All leads of a teaching robot unplug at one place on top of its base plate. The part that holds the sockets stands there. Origin at the plate, in the middle of the plug side; x across, y toward the user, z up.
- Nine GX16 sockets: 16 mm thread with flats 15 apart, put in from behind on their finished leads. Nuts are 18 across flats; back shells reach 14 mm behind the panel.
- Plugs are pulled by hand, and no socket may twist.
- Plate: two M4 threads at x ±13, y -18. Their screws should come out with the sockets in place.
- A motor's cap is drawn off past the panel, so keep clear of the space beyond x -17 that lies above z 38.
- 100 a year, indoors.

Sheet does this with one bend. I use 3 mm 5052-H32, which takes a 4 mm inside radius without cracking, cut by laser and folded into an upright of 115 mm and a foot of 25 mm.

Each hole is 16.2 mm across with flats 15.2 apart, so a socket can't turn when its nut or plug is twisted. A laser cuts that shape as easily as a round hole. The pitch is 26 mm, which leaves 5 mm between the nuts' corners.

Nine sockets in a plain three-by-three block would stand in the cap's way. So the bottom row has three and the next three rows two each, and the sheet is cut away beyond x -15 above z 36. The panel is 82 mm wide at the foot.

The foot's screws lie midway between the socket columns, so a driver passes down between the back shells. The lowest row is 22 mm up, clear of the screw heads. Outer corners are rounded to 4 mm.

CAD program (CadQuery, mm):

```python
"""Connector panel. The face looks along +y, the foot lies behind it."""

import cadquery as cq

CLEARANCE = {3: 3.4, 4: 4.5, 5: 5.5, 6: 6.6}
PANEL_W, PANEL_H, PANEL_FOOT, PANEL_T, PANEL_BEND, PANEL_CORNER = 82, 115, 25, 3, 4, 4
PANEL_STEP = (-15, 36)  # cut away from here up and to the left, where the cap of motor 1 is drawn off
SOCKET_PITCH = 26
SOCKET_ROW = 22
SOCKET_D = 16
SOCKET_FLATS = 15
SOCKET_PLAY = 0.2
PANEL_SCREWS = [(s * SOCKET_PITCH / 2, -18) for s in (-1, 1)]
SOCKETS = [(i * SOCKET_PITCH, SOCKET_ROW + j * SOCKET_PITCH) for j in range(4) for i in (-1, 0, 1) if i >= 0 or j == 0]


def socket_section(play):
    return cq.Sketch().circle((SOCKET_D + play) / 2).rect(SOCKET_FLATS + play, 2 * SOCKET_D, mode="i")


panel = (
    cq.Workplane("YZ")
    .polyline([(0, 0), (0, PANEL_H), (-PANEL_T, PANEL_H), (-PANEL_T, PANEL_T), (-PANEL_FOOT, PANEL_T), (-PANEL_FOOT, 0)])
    .close()
    .extrude(PANEL_W / 2, both=True)
    .edges(cq.selectors.NearestToPointSelector((0, -PANEL_T, PANEL_T)))
    .fillet(PANEL_BEND)
    .edges(cq.selectors.NearestToPointSelector((0, 0, 0)))
    .fillet(PANEL_BEND + PANEL_T)
)
panel = panel.cut(
    cq.Workplane("XY", origin=(PANEL_STEP[0] - PANEL_W, 0, PANEL_STEP[1]))
    .box(PANEL_W, PANEL_FOOT, PANEL_H, centered=(False, True, False))
)
panel = (
    panel.edges("|Y")
    .filter(lambda e: e.Center().z > PANEL_STEP[1] - 1)
    .add(panel.edges("|Z and <Y"))
    .fillet(PANEL_CORNER)
)
panel = panel.cut(cq.Workplane("XZ").pushPoints(SOCKETS).placeSketch(socket_section(SOCKET_PLAY)).extrude(PANEL_T))
panel = panel.cut(cq.Workplane("XY").pushPoints(PANEL_SCREWS).circle(CLEARANCE[4] / 2).extrude(PANEL_T))

result = panel
```
